- Seat for one foot of a spray drone's lift-off tank, on a load cell that weighs it.
- Datum: the load cell's round top, 18 mm across, with an M5 thread in its centre. x runs along the aircraft, y inboard.
- The tank's foot is 80 mm long, centred in x. Its flat underside stands 3.5 mm above the datum and its outer edge runs from y = -3 mm at the nose end to y = -1.4 mm at the tail end. Its ends and outer side lean outward by 15° going up.
- Inboard the foot runs on into the tank, so that side must stay free.
- Round the foot the tank's shoulder hangs 13.5 mm above the datum, parallel to the seat. Below the shoulder the tank's side stands at y = 18.5 mm.
- The seat slopes 13° down toward the nose and carries up to 22 kg.
- It must hold the foot forward, aft and outward, yet let the tank lift straight out.
- Spray and washing water. 40,000 a year.

On a 13° slope, 22 kg pushes forward with 22 x 9.81 x sin 13° = 49 N, before any braking in flight. A flat pad would leave that to friction, so the seat is a tray with a rim at both ends and on the outer side.

The rim leans out by 15° like the foot. It guides the tank in and cannot trap it. There is 0.8 mm of play at both ends; on the outer side it grows from 0.8 mm at the nose to 2.4 mm at the tail, so the foot settles on the floor and its weight reaches the load cell. The walls are 3.8 mm thick, but only 1.9 mm where the screw's countersink cuts into the outer one at the floor. The tray is 12.4 mm high, which leaves 1.1 mm under the tank's shoulder. Inboard it is cut off at y = 14 mm.

One countersunk M5 screw holds the tray, with its head sunk into the 3.5 mm floor. A single screw could let the tray turn, but the 80 mm foot between the end walls prevents it.

PA6-GF30 is stiff enough to spread the load from the 18 mm cell top, and the open shape moulds without slides.

The part in build123d (millimetres):

```python
"""Side saddle. A tray whose rim holds the tank's foot fore, aft and outward; the foot keeps the tray from turning.

z = 0 is the load cell's underside; the datum, the cell's top, is at z = CELL_H.
"""

from math import radians, tan
from build123d import *

EZ = Vector(0, 0, 1)
ADD = Mode.ADD
CUT = Mode.SUBTRACT
FOOT_BLEND = 1.5
CELL_H = 19
SADDLE_L = 80
SADDLE_WALL = 3
TRAY_FLOOR, TRAY_RIM, FOOT_OUT, FOOT_SLOPE, FOOT_PLAY = CELL_H + 3.5, 31.4, 3, 15, 0.8


def lean(angle):
    return tan(radians(angle))


def level(z):
    return Pos(0, 0, z)


def outline(points, r=0):
    """A polygon; a third number rounds that corner, and r the others."""
    with BuildSketch() as sketch:
        Polygon(*[tuple(p[:2]) for p in points], align=None)
        for p in points:
            if radius := p[2] if len(p) > 2 else r:
                fillet(sketch.vertices().sort_by_distance((p[0], p[1], 0))[0], radius)
    return sketch.sketch


def oblong(x0, x1, y0, y1, r=0):
    return outline([(x0, y0), (x1, y0), (x1, y1), (x0, y1)], r)


def pad(sketch, place, height, taper=0, mode=ADD, foot_r=0, end_r=0):
    """Extrudes a sketch from a place, narrowing by the taper, and rounds the edges of its foot or its end."""
    with BuildPart() as feature:
        extrude(sketch, height, dir=EZ)
        if taper:
            draft(feature.faces().filter_by(Plane.XY, reverse=True), Plane.XY, taper)
        for k, r in ((0, foot_r), (-1, end_r)):
            if r:
                fillet(feature.faces().sort_by(Axis.Z)[k].edges(), r)
    add(place * feature.part, mode=mode)


def turned(profile, place=Location(), mode=ADD):
    """Revolves a profile of (radius, z)."""
    with BuildPart() as feature:
        revolve(Plane.XZ * outline(profile), Axis.Z)
    add(place * feature.part, mode=mode)


def trim(point, normal):
    """Cuts off all that lies beyond a plane."""
    split(bisect_by=Plane(Vector(point), z_dir=Vector(normal)), keep=Keep.BOTTOM)


def tray_room():
    with BuildPart() as room:
        pad(oblong(-SADDLE_L / 2 - FOOT_PLAY, SADDLE_L / 2 + FOOT_PLAY, -FOOT_OUT - FOOT_PLAY, 30, 2), level(TRAY_FLOOR), 12, -FOOT_SLOPE, foot_r=FOOT_BLEND)
        turned([(0, CELL_H), (2.75, CELL_H), (2.75, TRAY_FLOOR - 3.05), (5.8, TRAY_FLOOR), (6, TRAY_RIM), (0, TRAY_RIM)])
    return room.part


with BuildPart() as saddle:
    reach = FOOT_PLAY + SADDLE_WALL
    pad(oblong(-SADDLE_L / 2 - reach, SADDLE_L / 2 + reach, -FOOT_OUT - reach, 30, 4), level(CELL_H), TRAY_RIM - CELL_H, -FOOT_SLOPE)
    trim((0, 14, CELL_H), (0, 1, -lean(1)))
    add(tray_room(), mode=CUT)

result = saddle.part
```
